We need the foot of a camera mast on a tracked robot, 12 a year. It sits on a guard rail and houses the motor that turns the mast.

Datum: mast axis, at the height of the rail's axis; x toward the robot's middle, y to the stern. The painted rail, 22 mm, runs along y at x = -12. The track passes 76 mm below it, and a rail support begins at y = -40.

- A separate clamp plate, 47.4 x 45.4 x 16 mm, grips the rail from outside, with M5 screws at y = ±17.5, z = ±15.
- A round lid closes the top at z = 54, with M3 screws at (±24, ±17). The motor hangs from it on the axis, 24 mm across and 40 long, with a plug on its side.
- Two 6 mm cables enter through M12 glands, one from the robot's middle and one from astern, and are joined inside.

A push of 80 N on the camera, 583 mm above the rail, must not turn it. IP65.

The push makes 80 x 0.583 = 47 N m about the rail. Four M5 screws at 6 kN each, on both sides of the tube, at a friction of 0.1 and 11 mm radius, give 53 N m. So the box must be stiff round the rail, and I mill it from one block of 6061-T6, 60 x 56 x 110 mm. It ends 20 mm above the track.

The rail's bore is 22.5 mm, to slide on over the paint. The clamp's recess is cut last, from outside, with M5 threads 12 mm deep in its floor.

The motor's pocket is 41 mm deep from the top and offset, to leave room for the plug. A narrower well goes down beside the rail, where the cables turn and are joined. Walls of 3 mm beside the well and 1.75 mm under the motor's pocket part them from the rail's bore, so water can't pass. Both gland threads open into these pockets. A blind 30 mm hole from below only saves weight.

The part in FreeCAD (millimetres):

```python
"""Mast box. The origin is on the mast's axis at the box's underside, 56 mm below the rail's axis."""

import FreeCAD as App
import Part
from FreeCAD import Vector

RAIL_X = 344
RAIL_Z = 330
RAIL_D = 22
MAST_AT = (-332, 606)
MAST_BOX = (60, 56)
MAST_Z = (274, 384)
MAST_GLAND = 76
MAST_WELL = 19
MAST_CLAMP, CLAMP_T, CLAMP_PROUD, CLAMP_GAP, CLAMP_SCREWS = (48, 46), 16, 3, 1, [(y, z) for y in (-17.5, 17.5) for z in (-15, 15)]
MAST_SCREWS = [(x, y) for x in (-24, 24) for y in (-17, 17)]
MOTORS = {"Track": (80, 196, 19, 36, 7, 25, 47, 70, 5), "Turret": (80, 126, 20, 50, 9, 28, 47, 70, 5), "Lift": (45, 156, 12, 32, 14, 16, 24, 36, 4),
          "Elbow": (62, 94, 12, 27, 14, 12, 22, 40, 4), "Wrist": (48, 94, 12, 27, 14, 12, 22, 40, 4), "Roll": (42, 104, 12, 43, 18, 16, 22, 35, 3),
          "Jaw": (36, 112, 12, 26, 13, 12, 20, 29, 3), "Camera": (24, 40, 6, 24, 0, 0, 8, 17, 2.5)}
MOTORS["Pan"] = MOTORS["Camera"]  # with its socket on the side
PITCH = {2.5: 0.45, 3: 0.5, 4: 0.7, 5: 0.8, 6: 1, 8: 1.25, 10: 1.5, 12: 1.5}  # M12 is the glands' fine thread

X, Y, Z = Vector(1, 0, 0), Vector(0, 1, 0), Vector(0, 0, 1)


def rounded(box, r, axis):
    """A box with its four edges along an axis rounded."""
    edges = [e for e in box.Edges if abs((e.Vertexes[1].Point - e.Vertexes[0].Point).normalize().dot(axis)) > 0.99]
    return box.makeFillet(r, edges)


def oblong(width, height, r, z0, z1, at=(0, 0)):
    """An upright block with rounded corners, from z0 to z1."""
    corner = Vector(at[0] - width / 2, at[1] - height / 2, z0)
    return rounded(Part.makeBox(width, height, z1 - z0, corner), r, Z)


def holes(d, depth, points, way):
    """Cylinders that go from each point into the part."""
    return [Part.makeCylinder(d / 2, depth, p, way) for p in points]


def tapped(m, depth, points, way):
    """A blind thread, with its tap drill three pitches deeper."""
    return holes(m - PITCH[m], depth + 3 * PITCH[m], points, way) + holes(m, depth, points, way)


MAST_GLANDS = [Vector(MAST_BOX[0] / 2, 0, MAST_GLAND), Vector(MAST_WELL, MAST_BOX[1] / 2, MAST_GLAND + 16)]
BOX_RAIL, RAIL_PLAY = (-RAIL_X - MAST_AT[0], RAIL_Z - MAST_Z[0]), 0.5  # the rail's (x, z) in the box, which slides on over its paint
CLAMP_X = CLAMP_T - CLAMP_PROUD - MAST_BOX[0] / 2 + CLAMP_GAP  # the recess's floor
recess = True

height = MAST_Z[1] - MAST_Z[0]
cuts = [
    oblong(40, 26, 10.5, height - MOTORS["Pan"][1] - 1, height, (6, 0)),  # for the pan motor and its plug
    oblong(24, 22, 10.5, 44, height, (14, 0)),  # the cables turn and are joined beside the rail
]
cuts += holes(RAIL_D + RAIL_PLAY, MAST_BOX[1], [Vector(BOX_RAIL[0] - RAIL_PLAY / 2, MAST_BOX[1] / 2, BOX_RAIL[1])], -Y)  # the clamp presses the rail against its inner side
if recess:
    depth = CLAMP_T + CLAMP_GAP
    corner = Vector(CLAMP_X - depth, -MAST_CLAMP[0] / 2, BOX_RAIL[1] - MAST_CLAMP[1] / 2)
    cuts.append(rounded(Part.makeBox(depth, *MAST_CLAMP, corner), 6.5, X))
cuts += tapped(5, 12, [Vector(CLAMP_X, y, BOX_RAIL[1] + z) for y, z in CLAMP_SCREWS], X)
cuts += holes(30, 34, [Vector(0, 0, 0)], Z)  # lightening
cuts += holes(12, 6, MAST_GLANDS[:1], -X)
cuts += holes(12, 20, MAST_GLANDS[1:], -Y)
cuts += tapped(3, 8, [Vector(x, y, height) for x, y in MAST_SCREWS], -Z)

part = oblong(*MAST_BOX, 4, 0, height)
for tool in cuts:
    part = part.cut(tool)

result = part.removeSplitter()
Part.show(result)
```
